The two sides of the ROV's tool skid stand on the ship's deck and carry the whole vehicle, 183 kg, set down at up to 2 g. One part serves both sides; 24 a year, for salt water.

Positions are from mid-length, forward positive, then height above the deck. The vehicle's side frame, 25 mm thick, stands on top at 205, from −470 to 280. Flat links lie across both outer faces, with M8 bolts at −397, −95 and 204, all 168 up. More M8 bolts: floor and cross rib at −387, −233, 81 and 257, 22 up; tie rod at −452, 168 up; trim weight at −20 and 60, 132 up; arm base at 313 and 447, each 70 and 125 up, and at (432, 22) and (445, 175). A foam block stands on the floor against the inner face, from −435 to −55 and 32 to 152 up. The nuts of the two forward links are put in by hand from outside. Stay behind 495.

The vehicle's frame stands on the side's top edge, so the side is 25 mm thick like its neighbour. PP doesn't corrode and is lighter than sea water. It's routed from sheet, 940 × 205, and symmetrical through its thickness, so one part fits both sides.

Two windows, 93 high, take out weight. The forward one also lets water and hands through, and the nuts go in by it; the foam block all but closes the after one. A 130 mm post stays between them for the trim weight, and 215 mm of solid sheet at the bow for the arm's base.

The vehicle rests on the 57 mm top rail with 183 × 9.81 × 2 / (2 × 750) = 2.4 N/mm. Over the longer window, 2.4 × 393² / 12 over 13,500 mm³ gives about 2 MPa. All bolt holes are 9 mm. The edges are rounded by 5 mm, for hands and lines.

The model, in build123d:

```python
"""Skid side, lying flat: x runs forward from mid-length, y is the height above the ship's deck, and z runs through the sheet.

In the names below, Y is a place along the skid and Z a height."""

from build123d import *

HALF_LENGTH = 470
SIDE_T = 25
PANEL_T = 20
SIDE_EDGE_R = 5
SKID_H = 205
FRAME_HOLE = 9
LINK_PITCH = 50
LINKS_Y = (-397, -95, 204)
DECK_Z = 208  # underside of the vehicle's lower deck, a panel that takes the links' upper bolts
DECK_MID = DECK_Z + PANEL_T / 2
SKID_OUTLINE = [(-HALF_LENGTH, 0, 25), (HALF_LENGTH, 0, 25), (HALF_LENGTH, SKID_H, 25), (-HALF_LENGTH, SKID_H, 15)]
SKID_WINDOWS = [(-438, -45, 55, 148), (85, 255, 55, 148)]
FLOOR_Z = 12
FLOOR_MID = FLOOR_Z + PANEL_T / 2
FLOOR_SCREWS_Y = (-387, -233, 81)
TIE_ROD_AT = (-452, 168)
WEIGHT_AT = (20, 132)
WEIGHT_PITCH = 80
ARM_Y = 380
ARM_BOLTS, ARM_CORNER_BOLTS = [(ARM_Y + y, z) for y in (-67, 67) for z in (70, 125)], [(432, FLOOR_MID), (445, 175)]
RIB_Y = 257
UP = (0, 0, 1)
STARBOARD = (1, 0, 0)
UNDER_TOP = (Align.CENTER, Align.CENTER, Align.MAX)
SIDES = (-1, 1)


def outline(corners):
    """A face through corners (x, y), or (x, y, radius) where they are rounded."""
    with BuildSketch() as face:
        with BuildLine():
            Polyline(*[c[:2] for c in corners], close=True)
        make_face()
        for x, y, radius in [c for c in corners if len(c) == 3]:
            fillet(face.vertices().sort_by_distance((x, y, 0))[0], radius)
    return face.sketch


def window(x0, x1, y0, y1, radius=15):
    return outline([(x0, y0, radius), (x1, y0, radius), (x1, y1, radius), (x0, y1, radius)])


def seat(point, way, across=None):
    """A place whose z axis points out of the work."""
    return Plane(point, x_dir=across, z_dir=way).location


def seats(points, z, way=UP):
    return [seat((x, y, z), way, STARBOARD) for x, y in points]


def drill(places, diameter, depth):
    with Locations(*places):
        Cylinder(diameter / 2, depth, align=UNDER_TOP, mode=Mode.SUBTRACT)


def face_edges(part):
    """The edges of a plate's two broad faces."""
    faces = part.faces().filter_by(Plane.XY).sort_by(Axis.Z)
    return faces[0].edges() + faces[-1].edges()


WEIGHT_SCREWS = [(WEIGHT_AT[0] + s * WEIGHT_PITCH / 2, WEIGHT_AT[1]) for s in SIDES]

bolts = [(y, FLOOR_MID) for y in (*FLOOR_SCREWS_Y, RIB_Y)] + [(y, DECK_MID - LINK_PITCH) for y in LINKS_Y] + [TIE_ROD_AT] + WEIGHT_SCREWS + ARM_BOLTS + ARM_CORNER_BOLTS
with BuildPart() as side:
    extrude(outline(SKID_OUTLINE), SIDE_T)
    for sizes in SKID_WINDOWS:
        extrude(window(*sizes), SIDE_T, mode=Mode.SUBTRACT)
    fillet(face_edges(side), SIDE_EDGE_R)
    drill(seats(bolts, SIDE_T), FRAME_HOLE, SIDE_T)

result = side.part
```
